- The tilting block of a robot's wrist; it swings ±123.5° in a fork and carries the last axis. 60 a year; its mass hangs at the arm's end.
- Datum: wrist centre; tilt axis y, last axis x.
- Fork: cheeks at y −92 and 122; where the block's front rim swings past, the one at −92 ends within 125 mm of the tilt axis. Its crotch lies at x −160; between y −50 and 55 it is relieved on a slant, from −160 at 55 mm to −184 at 87 mm above and below. A wedge on it, which carries the stop buffers, stands out to x −137.
- Tilt reducer's output at y −70: 126 across, twelve M10 on a 100 circle. Its case, 158 across, stands out of the cheek to y −77.
- Journal pressed in on the other side, 48 across, y 102 to 119; cables enter through it.
- Last reducer's case: 158 across, twelve M8 on a 175 circle, face x 165. Under its 6 mm spigot, in the same seat, lies the 8 mm flange of a bearing sleeve, which carries the gear on x.
- Inside, two mitre gears, 84.5 across, mesh at the centre. The one on y has a 42 × 12 bearing from y −57.
- A 24 mm cable tube starts at x 18 on the last axis.
- Stop buffers, 40 across, strike at x 102, y 5, z ±92.
- Pins set the axes' zero: one of 8 mm comes through the fork's +y cheek at x −62, z 38, and one of 6 mm, on a gauge that bridges to the tool flange, enters the rim from −y at x 156, z 0.
- Peak torque: 2.5 kN m.

Two reducers, a journal and a gear pair meet here at right angles, and cables must get through as well. A casting holds all of it in one piece. A356 keeps it light, since every joint behind has to carry it.

The rear is rounded about the tilt axis and ends at x −94, so it swings past the crotch. Only the front rim, 190 mm across for the reducer's screws, sweeps wider, into the relieved places. It also reaches y −95, past the cheek's face, but there it keeps at least 142 mm from the tilt axis, outside the cheek's edge.

The two sides differ. On −y the reducer's output sits in a recess 5 mm deep and drives the block through twelve screws. On +y a hole of 48 mm takes the journal, and the cables pass through its middle.

They would hang into the gears, so a bridge 12 mm thick crosses the room and holds the cable tube on the last axis. Round pads, 44 mm across at z ±92, meet the 40 mm buffers flat. Milling and boring from three sides finish the block.

The room ends at y 88 for the sake of two of its corners, near x 65, z ±50, where the outside curves in. If it ended at y 92, only about 2.5 mm of wall would be left there, and a sand casting needs 4 or more. At y 88 over 5 mm is left.

The model, in CadQuery:

```python
"""Swing housing."""

import math
import cadquery as cq

STOCK = 3  # on cast faces that are machined
DRAFT = 1.5
MOUTH_LEAD, MOUTH_ANGLE = 1.2, 30  # lets spigots into their seats
PLAY = 0.04  # comes off spigots and slip fits, and goes on the seats of bonded bearings
MILLED = 0.12  # goes on the wide seats that an end mill cuts for the spigots of reducers
WRIST_BUFFER_D = 40
MASTER_PIN = 8
GAUGE_PIN = 6
GUIDE_D = 24
MITRE_HUB = 57
STOP_5_AT, STOP_5_PAD, MASTER_5 = (102, 5), 92, (-62, 38)
SWING_ROWS = [(-94, -70, 114, -92, 92, 3.4), (15, -70, 114, -92, 92, 3.4), (80, -80, 100, -86, 86, 2.6), (150, -86, 86, -86, 86, 2)]
SWING_FACE = 165


def boss(root, way, height, d):
    """A round boss with draft, d across at its tip."""
    return cq.Solid.makeCone(d / 2 + height * math.tan(math.radians(DRAFT)), d / 2, height, cq.Vector(*root), cq.Vector(*way))


def drilled(places, d, depth, drill, beyond):
    """Tapped or reamed holes down from places; the drill goes beyond their depth. Threads are plain, at their major diameter."""
    end = -depth - beyond
    point = drill / 2 * math.tan(math.radians(20))
    half = [(0, 0.01), (d / 2, 0.01), (d / 2, -depth), (drill / 2, -depth), (drill / 2, end), (0, end - point)]
    tool = cq.Workplane("XZ").polyline(half).close().revolve(360, (0, 0), (0, 1)).val()
    return places.eachpoint(lambda loc: tool.moved(loc), True)


def section(x, y0, y1, z0, z1, power, slope):
    """The outline across X at x. power: 2 an ellipse, 6 nearly square; both halves lean in from the middle by slope."""
    y, half, edges = (y0 + y1) / 2, (y1 - y0) / 2, []
    for high in (z1, z0):
        lean = min(slope * abs(high), 0.6 * half)
        turns = [k * math.pi / 400 for k in range(401)]
        rise = [abs(math.sin(t)) ** (2 / power) if 0 < k < 400 else 0 for k, t in enumerate(turns)]
        fine = [(y + (half - lean * r) * math.copysign(abs(math.cos(t)) ** (2 / power), math.cos(t)), high * r) for t, r in zip(turns, rise)]
        run = [0]
        for a, b in zip(fine, fine[1:]):
            run.append(run[-1] + math.dist(a, b))
        points, i = [fine[0]], 0
        for k in range(1, 12):
            s = run[-1] * k / 12
            while run[i + 1] <= s:
                i += 1
            points.append(tuple(a + (b - a) * (s - run[i]) / (run[i + 1] - run[i]) for a, b in zip(fine[i], fine[i + 1])))
        points.append(fine[-1])
        ways = [cq.Vector(0, -lean, way * high).normalized() * (run[-1] / 12) for way in (1, -1)]
        edges.append(cq.Edge.makeSpline([cq.Vector(x, *p) for p in points], tangents=ways, parameters=list(range(13)), scale=False))
    return cq.Wire.assembleEdges(edges)


def barrel_end(row, depth):
    """Rows that close an end over depth, round about y."""
    x, y0, y1, z0, z1, n = row
    return [
        (x + depth * (1 - math.sqrt(1 - f * f)), y0, y1, z0 * f, z1 * f, n)
        for f in (0.12, 0.2, 0.3, 0.4, 0.5, 0.6, 0.7, 0.8, 0.87, 0.93, 0.97, 0.99, 1)
    ]


def evenly(rows):
    """Rows at even steps, on curves through the given ones that never overshoot them."""
    spans = [math.hypot(b[0] - a[0], max(abs(v - u) for u, v in zip(a[1:5], b[1:5]))) for a, b in zip(rows, rows[1:])]
    rates = [[(v - u) / h for u, v in zip(a, b)] for a, b, h in zip(rows, rows[1:], spans)]
    slopes = [rates[0], *([2 * p * q / (p + q) if p * q > 0 else 0 for p, q in zip(a, b)] for a, b in zip(rates, rates[1:])), rates[-1]]
    out, count = [], min(max(round(sum(spans) / 35), 16), 40)
    for i in range(count):
        s, k = i * sum(spans) / (count - 1), 0
        while k < len(spans) - 1 and s > spans[k]:
            s, k = s - spans[k], k + 1
        t, h = s / spans[k], spans[k]
        out.append([(1 + 2 * t) * (1 - t) ** 2 * a + t * (1 - t) ** 2 * h * p + t * t * (3 - 2 * t) * b + t * t * (t - 1) * h * q for a, b, p, q in zip(rows[k], rows[k + 1], slopes[k], slopes[k + 1])])
    return out


def sculpted(rows, start):
    """A smooth solid through rows; its start is closed as a barrel of that depth."""
    rows = barrel_end(rows[0], start) + rows[1:]
    return cq.Solid.makeLoft([section(*r, math.tan(math.radians(DRAFT))) for r in evenly(rows)])


def swing_skin():
    collar = (
        cq.Workplane("XY")
        .polyline([(132, 0), (132, 80), (145, 95), (SWING_FACE + STOCK, 95), (SWING_FACE + STOCK, 0)])
        .close()
        .revolve(360, (0, 0), (1, 0))
    )
    skin = (
        cq.Workplane(obj=sculpted(SWING_ROWS, 92))
        .union(collar)
        .union(boss((0, -30, 0), (0, -1, 0), 45 + STOCK, 148))
        .union(boss((0, 60, 0), (0, 1, 0), 59, 100))
        .union(boss((MASTER_5[0], 60, MASTER_5[1]), (0, 1, 0), 59, 20))
    )
    for side in (1, -1):
        skin = skin.union(boss((*STOP_5_AT, side * 70), (0, 0, side), STOP_5_PAD - 70, WRIST_BUFFER_D + 4))
    return skin


def swing_room():
    front = (
        cq.Workplane("XY")
        .polyline([(50, 0), (50, 46), (95, 62), (SWING_FACE + STOCK, 62), (SWING_FACE + STOCK, 0)])
        .close()
        .revolve(360, (0, 0), (1, 0))
    )
    return (
        cq.Workplane("XY")
        .box(141, 135, 112)
        .edges("|Y")
        .fillet(26)
        .translate((4.5, 20.5, 0))  # at y 92 the wall would be too thin to cast at two corners
        .union(front)
        .cut(cq.Workplane("XY", origin=(24, 0, 0)).box(12, 36, 140))  # bridge for the guide tube
        .union(cq.Workplane("ZX", origin=(0, 80, 0)).circle(22).extrude(39))
        .union(cq.Workplane("ZX", origin=(0, -75 - STOCK, 0)).circle(15).extrude(35 + STOCK))
    )


lead = MOUTH_LEAD * math.tan(math.radians(MOUTH_ANGLE))
carrier = (126 + MILLED) / 2
bearing = (42 + PLAY) / 2
case = (158 + MILLED) / 2

# side, carrier, bearing and hub
side_seats = (
    cq.Workplane("XY")
    .polyline([
        (0, -46), (18, -46), (18, -MITRE_HUB), (bearing, -MITRE_HUB), (bearing, -70),
        (carrier, -70), (carrier, -75 + MOUTH_LEAD), (carrier + lead, -75),
        (82, -75), (82, -83.01), (0, -83.01),
    ])
    .close()
    .revolve(360, (0, 0), (0, 1))
)

# front and case
front_seats = (
    cq.Workplane("XY")
    .polyline([
        (SWING_FACE - 14, 0), (SWING_FACE - 14, case), (SWING_FACE - MOUTH_LEAD, case), (SWING_FACE, case + lead),
        (SWING_FACE, 99), (SWING_FACE + STOCK + 0.01, 99), (SWING_FACE + STOCK + 0.01, 0),
    ])
    .close()
    .revolve(360, (0, 0), (1, 0))
)

journal = cq.Workplane("ZX", origin=(0, 102, 0)).circle(24).extrude(17.01)
bolts = drilled(cq.Workplane("XZ", origin=(0, -70, 0)).polarArray(50, 15, 360, 12), 10, 17, 8.5, 3)
case_bolts = drilled(cq.Workplane("YZ", origin=(SWING_FACE, 0, 0)).polarArray(87.5, 15, 360, 12), 8, 15, 6.8, 2.5)
guide = drilled(cq.Workplane("YZ", origin=(30, 0, 0)), GUIDE_D, 12, GUIDE_D - 0.5, 1.5)
master = drilled(cq.Workplane("ZX", origin=(MASTER_5[0], 119, MASTER_5[1])), MASTER_PIN, 12, MASTER_PIN - 0.2, 1.5)
gauge = drilled(cq.Workplane("XZ", origin=(156, -95, 0)), GAUGE_PIN, 8, GAUGE_PIN - 0.2, 1.5)

result = (
    swing_skin()
    .cut(swing_room())
    .cut(side_seats)
    .cut(bolts)
    .cut(journal)
    .cut(front_seats)
    .cut(case_bolts)
    .cut(guide)
    .cut(master)
    .cut(gauge)
)
```
